A long box slung under a drone's wing has side walls of 1.5 mm plywood, 900 mm long and 54 mm high. The roof panel's tabs come through the wall's top edge and end flush with its outside. We need an outer panel that covers those tabs and stiffens the upper part of the wall.

Measure from the wall's front lower corner. The panel below it is already drawn: its upper edge swings between 42.7 and 22.7 mm high in 20 hooks at 44 mm pitch, the first 50 mm from the front. A 2.2 mm screw passes through the wall 894 mm aft and 34 mm up, into the frame behind. Each box carries 1 kg, at up to 4 g, in sun and rain. Every aircraft has two boxes with two sides each, which makes 80 panels a year.

Bonding a second layer of 1.5 mm plywood to the wall doubles its thickness where it hangs from the roof: 1 kg at 4 g is 40 N for each box. The layer also covers the ends of the roof's tabs, so their end grain and glue stay dry under the paint.

The panel runs the full 900 mm and up to the wall's top edge at 54 mm. Its lower edge follows the hooks of the panel below at a distance of 2.6 mm. The two are bonded on separately, and the gap keeps them from meeting if one sits slightly off. A laser cuts such an edge as easily as a straight one.

Near the rear end a 2.5 mm hole clears the screw, whose head then bears on both layers. The panel is flat, so turned over it fits the opposite side.

The model, in FreeCAD:

```python
"""Upper facing."""

import math
import FreeCAD as App
import Part
from FreeCAD import Vector

THIN_PLY = 1.5
CLEAR = {2.2: 2.5, 2.5: 2.9, 3: 3.4, 4: 4.5, 5: 5.5, 6: 6.6}  # clearance holes
POD_LENGTH = 900
POD_SIDE = 54
WAVE_START, WAVE_PITCH, WAVE_COUNT, WAVE_TOP, WAVE_HOOK, WAVE_RISE, WAVE_SLOT = 50, 44, 20, 44, 5, 18, 2.6
SIDE_SCREW = (POD_LENGTH - 6, 34)


def wave_strip(side, *bores):
    """The upper (1) or lower (-1) facing of a pod's side. Their hooked edges leave the wavy slot between them."""
    g, low, back = side * WAVE_SLOT / 2, WAVE_TOP - 4 * WAVE_HOOK, POD_SIDE * (side > 0)
    turn = math.acos(1 - 2 * WAVE_HOOK / WAVE_RISE)
    half_run = WAVE_RISE * math.sin(turn)
    # sideways and upward reach of an arc of radius 1 at half its turn
    across, up = math.sin(turn / 2), 1 - math.cos(turn / 2)

    edges, start = [], Vector(0, WAVE_TOP + g, 0)
    for k in range(WAVE_COUNT):
        y = WAVE_START + k * WAVE_PITCH
        top, waist, foot = Vector(y, WAVE_TOP + g, 0), Vector(y, WAVE_TOP - 2 * WAVE_HOOK - g, 0), Vector(y, low + g, 0)
        centre = y + WAVE_PITCH / 2
        upper_mid = (top + waist) * 0.5 + Vector(WAVE_HOOK + g, 0, 0)
        lower_mid = (waist + foot) * 0.5 - Vector(WAVE_HOOK - g, 0, 0)
        edges += [
            Part.LineSegment(start, top).toShape(),
            Part.Arc(top, upper_mid, waist).toShape(),
            Part.Arc(waist, lower_mid, foot).toShape(),
        ]
        if k < WAVE_COUNT - 1:
            lift, start = Vector(centre - half_run, low + g, 0), Vector(centre + half_run, WAVE_TOP + g, 0)
            middle = Vector(centre - g * math.sin(turn), WAVE_TOP - 2 * WAVE_HOOK + g * math.cos(turn), 0)
            lift_mid = lift + Vector(across, up, 0) * (WAVE_RISE - g)
            start_mid = start - Vector(across, up, 0) * (WAVE_RISE + g)
            edges += [
                Part.LineSegment(foot, lift).toShape(),
                Part.Arc(lift, lift_mid, middle).toShape(),
                Part.Arc(middle, start_mid, start).toShape(),
            ]
    outline = [foot, Vector(POD_LENGTH, low + g, 0), Vector(POD_LENGTH, back, 0), Vector(0, back, 0), Vector(0, WAVE_TOP + g, 0)]
    edges += Part.makePolygon(outline).Edges

    strip = Part.Face(Part.Wire(edges)).extrude(Vector(0, 0, THIN_PLY))
    for (x, y), d in bores:
        strip = strip.cut(Part.makeCylinder(d / 2, THIN_PLY + 2, Vector(x, y, -1)))
    return strip


result = wave_strip(1, (SIDE_SCREW, CLEAR[2.2]))
Part.show(result)
```
